Each arm of a clamp's hand lever needs a pivot of its own; that makes 8,000 a year. The arm is 3 mm thick with a 12.2 mm hole, and turns next to the inner face of a side plate. The plate is 6 mm thick there and has an 8.5 mm hole.

A spring 17.5 mm wide sweeps through the middle, right across the pivot's axis. The two side plates are 31 mm apart, so nothing may stand more than 6.7 mm in from the plate's face. Outside there is room for a standard M8 lock nut, 9.2 mm high.

The force on one pivot is about 450 N. The lever must turn freely however hard the nut is tightened. The piece is put in from inside the lever, where only a flat tool reaches. Grease and weather as for any yard tool.

A shoulder bolt settles the free turning: the nut pulls the shoulder against the plate, and the arm runs on the shoulder without being clamped. The shoulder is 12 mm across and 4 mm long, 1 mm more than the arm is thick.

Inside, a flat head of 15 x 1.5 mm keeps the arm on. Shoulder and head together stand 5.5 mm in from the plate, so the spring passes. A hexagon wouldn't leave that room, so the head has a slot 1.6 mm wide. It is 2.5 mm deep and runs on into the shoulder, because the head alone is too thin to give a screwdriver hold.

The M8 end is 16 mm long: 6 mm of plate, 9.2 of nut and a little over. At 8,000 a year the bolt is cold headed from 23MnB4 and its thread rolled, then it is hardened to 28 HRC and blackened. At 450 N strength isn't in question.

The part in FreeCAD (millimetres):

```python
"""Lever bolt. The shoulder bears on z = 0, the M8 thread points up."""

import FreeCAD as App
import Part
from FreeCAD import Vector

BOLT_D = 8
BOLT_L = 16
BOLT_EDGE = 0.6
SHOULDER_D, SHOULDER_L, BOLT_HEAD_D, BOLT_HEAD_H, SLOT_W, SLOT_DEPTH = 12, 4, 15, 1.5, 1.6, 2.5

bottom = -SHOULDER_L - BOLT_HEAD_H

head = Part.makeCylinder(BOLT_HEAD_D / 2, BOLT_HEAD_H, Vector(0, 0, bottom))
shoulder = Part.makeCylinder(SHOULDER_D / 2, SHOULDER_L, Vector(0, 0, -SHOULDER_L))
shank = Part.makeCylinder(BOLT_D / 2, BOLT_L)
bolt = head.multiFuse([shoulder, shank]).removeSplitter()

end_edges = [
    e for e in bolt.Edges
    if min(abs(e.CenterOfMass.z - z) for z in (bottom, BOLT_L)) < 1e-4
]
bolt = bolt.makeChamfer(BOLT_EDGE, end_edges)

slot = Part.makeBox(
    2 * BOLT_HEAD_D, SLOT_W, SLOT_DEPTH, Vector(-BOLT_HEAD_D, -SLOT_W / 2, bottom)
)

result = bolt.cut(slot)
Part.show(result)
```
